Inside a robot's round body, this deck carries two computers and a fan, about 2 kg in all. With the origin at its centre and y to the rear, it rests on four 12 mm pillars with M5 threads at (±160, ±65). It is lowered over four frame posts at (±115, ±92) whose feet, 60 mm in x by 26 mm, are already on. The computers are held by M4 screws from above at the corners of 144 × 80 mm rectangles about (0, 48) and (0, −88), the fan's bracket by two more at (±28, 160). Cable bundles of up to 22 mm rise at (±70, 122), and single cables of up to 4.5 mm between x −44 and 44 at y −20. The body's wall is 236 mm from the centre. We build 300 a year.

Two kilograms on four pillars ask little, so 2 mm DC01 sheet is enough, flat and without folded edges. Laser cutting makes every opening in one pass, and zinc plating protects it.

The posts' feet set the large openings: 64 × 30 mm, 2 mm clear all round a foot. Their outer corners reach about 180 mm from the centre, so a 195 mm radius leaves a 15 mm rim outside them and stays well clear of the wall.

Nobody can hold a nut under the deck once it is in, so the ten M4 fixings are 5.4 mm holes for pressed-in nuts. The pillars' screws pass through 5.5 mm holes. Cables need lined edges: two 28 mm holes take a grommet and still pass 24 mm, and a 116 × 18 mm slot takes the row of single cables. Two 56 mm holes lie at x ±130.

CAD program (CadQuery, mm):

```python
"""Electronics deck."""

import cadquery as cq

SHEET = 2
FOOT = (60, 26, 6)
LOWER_PITCH = (230, 184)
DECK_PILLARS = (320, 130)
SHELF_R = 195  # the electronics deck
CLINCH = {3: (4.2, 6.3, 1.5), 4: (5.4, 7.9, 2), 5: (6.4, 8.7, 2)}  # self-clinching nuts: hole, outside, height
M4_NUT = CLINCH[4][0]
RISER = (70, 122)
RISER_D = 28
CABLE_SLOT = (116, 18)
COMPUTER_Y = (48, -88)
COMPUTER_PITCH = (144, 80)
SHELF_WAY = -20
FAN_Y = 178
SIDES = (1, -1)


def grid(dx, dy, x=0, y=0):
    """The corners of a rectangle about (x, y)."""
    return [(x + i * dx / 2, y + j * dy / 2) for i in SIDES for j in SIDES]


STAND_FIXINGS = [(s * 28, FAN_Y - 18) for s in SIDES]  # screws in the foot of the fan's bracket
SHELF_FIXINGS = [p for y in COMPUTER_Y for p in grid(*COMPUTER_PITCH, y=y)] + STAND_FIXINGS

RISERS = [(s * RISER[0], RISER[1]) for s in SIDES]

post_openings = (
    cq.Workplane("XY")
    .pushPoints(grid(*LOWER_PITCH))
    .rect(FOOT[0] + 4, FOOT[1] + 4)
    .extrude(SHEET)
    .edges("|Z")
    .fillet(4)
)

deck = (
    cq.Workplane("XY")
    .circle(SHELF_R)
    .extrude(SHEET)
    .cut(post_openings)
    .pushPoints([(0, SHELF_WAY)])
    .slot2D(*CABLE_SLOT)
    .cutThruAll()
)

for d, places in (
    (RISER_D, RISERS),
    (5.5, grid(*DECK_PILLARS)),
    (56, [(s * 130, 0) for s in SIDES]),
    (M4_NUT, SHELF_FIXINGS),
):
    deck = deck.pushPoints(places).circle(d / 2).cutThruAll()

result = deck
```
